On the left of a quadcopter's nose, one upright joins the bottom and top plates and carries one end of the flying camera's tilt axis. Datum is the lower M3 screw, on the bottom plate's upper face, x aft. The top plate's underside is at z = 28.5 mm, with an M3 screw at x = 8.5. A slot 8 x 2.4 mm in the 3 mm bottom plate at x = 13.5 keeps the part square. All three lie in one vertical plane, and the camera's flank is 4.5 mm inboard of it.

The pivot is at x = 5.5, z = 15. A rubber insert there needs an egg-shaped seat: radius 4.2 mm centred 1.6 mm above the pivot and 2.8 mm centred 2.6 mm below it, its axis leaning 24 degrees aft. An action camera above puts up to 6 N down on this side, and crashes hit the nose. 2,000 a year.

An M3 thread must enter each end of a thin upright, and that sets the thickness. At 5 mm there is 1 mm of metal on each side of the thread, and 2 mm remain between the inner face and the camera for the insert's flange. I mill it from 6061-T6, which takes threads and anodising well. Both holes run through the border into the opening, which leaves about 3 mm of thread.

A tab 5.5 mm long, 2.2 mm thick and 2.8 mm deep enters the slot and stops the part from turning about its single lower screw. It ends 0.2 mm inside the plate.

The insert's seat follows the egg, so the insert can't turn when the camera is tilted. A ring 1.5 mm wide surrounds the seat. It runs into the border in front, and a web ties it to the border aft; the rest is open. The outer face is recessed 1.4 mm inside the border, which leaves ring and web 3.6 mm thick. Inner corners are rounded to 0.8 mm for the cutter.

The model, in FreeCAD:

```python
"""Left cage side."""

import math
import FreeCAD as App
import Part
from FreeCAD import Vector

ARM_Z, ARM_T = 6.5, 5.5  # height of the bottom plate's upper face, and thickness of the quadcopter's arms, which lie on it
PLATE_T = 3
BAY_H = 20
ARM_TOP = ARM_Z + ARM_T
DECK = ARM_TOP + PLATE_T
ROOF = DECK + BAY_H
NOSE_TOP_X, NOSE_LOW_X = -50, -58.5  # screws into the cage
TAB_X, TAB_L, TAB_T, TAB_H = -45, 5.5, 2.2, 2.8
CAGE_T, CAGE_RECESS, CAGE_CHAMFER = 5, 1.4, 0.4
CAGE = [(-55, ROOF, 0.5), (-66.2, 14.3, 0.8), (-61.2, ARM_Z, 0.5), (TAB_X - TAB_L / 2, ARM_Z, 0.8), (TAB_X - TAB_L / 2, ARM_Z - TAB_H, 0.5), (TAB_X + TAB_L / 2, ARM_Z - TAB_H, 0.5),
        (TAB_X + TAB_L / 2, ARM_Z, 0.8), (-40.6, ARM_Z, 0.5), (-40.6, 10.8, 1), (-44.3, 17.7, 2), (-35.3, 33.7, 0.8), (-35.3, ROOF, 0.5)]
CAGE_WINDOW = [(-53.3, 32, 1.1), (-62.8, 14.5, 1.5), (-59.7, 9.7, 1.1), (-43.2, 9.7, 1.1), (-47.5, 17.8, 4), (-39.5, 32, 1.1)]
CAGE_WEB = [(-54, 24), (-52, 18.5), (-45, 17), (-41, 24.5)]
CAGE_CORNER, CAGE_TAP_DEPTH = 0.8, 4.5
PIVOT_X = -53
PIVOT_Z = 21.5
EGG_LEAN, EGG, EGG_WALL = 24, [(1.6, 4.2), (-2.6, 2.8)], 1.5  # two circles along the egg: place and radius


def outline(corners):
    """A face inside corners (x, y) or (x, y, radius)."""
    spots, edges, ends = [Vector(c[0], c[1], 0) for c in corners], [], []
    for k, (spot, corner) in enumerate(zip(spots, corners)):
        back, on = (spots[k - 1] - spot).normalize(), (spots[(k + 1) % len(spots)] - spot).normalize()
        half, radius = back.getAngle(on) / 2, corner[2] if len(corner) > 2 else 0
        reach = radius / math.tan(half)
        ends.append((spot + back * reach, spot + (back + on).normalize() * (radius * (1 / math.sin(half) - 1)), spot + on * reach))
    for k, (start, middle, end) in enumerate(ends):
        assert (start - ends[k - 1][2]).dot(spots[k] - spots[k - 1]) > 0, f"the radius at {corners[k]} is too large"
        edges.append(Part.LineSegment(ends[k - 1][2], start).toShape())
        if (end - start).Length > 1e-6:
            edges.append(Part.Arc(start, middle, end).toShape())
    return Part.Face(Part.Wire(edges))


def egg(more=0):
    """The insert's outline about the camera's pivot, its long axis along y."""
    (y0, r0), (y1, r1) = [(y, r + more) for y, r in EGG]
    rise = (r0 - r1) / (y0 - y1)
    right0, right1 = [Vector(r * math.sqrt(1 - rise ** 2), y - r * rise, 0) for y, r in ((y0, r0), (y1, r1))]
    left0, left1 = Vector(-right0.x, right0.y, 0), Vector(-right1.x, right1.y, 0)
    return Part.Face(Part.Wire([
        Part.Arc(right0, Vector(0, y0 + r0, 0), left0).toShape(),
        Part.LineSegment(left0, left1).toShape(),
        Part.Arc(left1, Vector(0, y1 - r1, 0), right1).toShape(),
        Part.LineSegment(right1, right0).toShape(),
    ]))


def cage_openings():
    """The windows above and below the ring, and the insert's seat."""
    at = App.Placement(Vector(PIVOT_X, PIVOT_Z, 0), App.Rotation(Vector(0, 0, 1), -EGG_LEAN)).toMatrix()
    ring, seat = egg(EGG_WALL).transformed(at), egg().transformed(at)
    windows = outline(CAGE_WINDOW).cut(ring).cut(outline(CAGE_WEB))
    openings = []
    for window in windows.Faces:
        openings.append(window.makeOffset2D(-CAGE_CORNER).makeOffset2D(CAGE_CORNER))  # corners as round as the cutter
    return openings + [seat]


def make_left_cage_side():
    """Lies flat: x and y are the frame's x and z, and the outer face is up. The datum, at the lower screw, is x = -58.5, y = 6.5, z = 2.5 here."""
    side = outline(CAGE).extrude(Vector(0, 0, CAGE_T))
    recess = outline(CAGE_WINDOW).extrude(Vector(0, 0, CAGE_RECESS))
    side = side.cut(recess.translated(Vector(0, 0, CAGE_T - CAGE_RECESS)))
    side = side.makeChamfer(CAGE_CHAMFER, [e for e in side.Edges if e.BoundBox.ZMin > CAGE_T - 0.001])
    for opening in cage_openings():
        side = side.cut(opening.extrude(Vector(0, 0, CAGE_T)))
    for z in (0, CAGE_T):
        corner = Vector(TAB_X - TAB_L, ARM_Z - 2 * TAB_H, z - (CAGE_T - TAB_T) / 2)
        side = side.cut(Part.makeBox(2 * TAB_L, 2 * TAB_H, CAGE_T - TAB_T, corner))  # thins the tab
    for x, y, way in ((NOSE_LOW_X, ARM_Z, 1), (NOSE_TOP_X, ROOF, -1)):
        side = side.cut(Part.makeCylinder(1.5, CAGE_TAP_DEPTH, Vector(x, y, CAGE_T / 2), Vector(0, way, 0)))  # M3
    return side.removeSplitter()


result = make_left_cage_side()
Part.show(result)
```
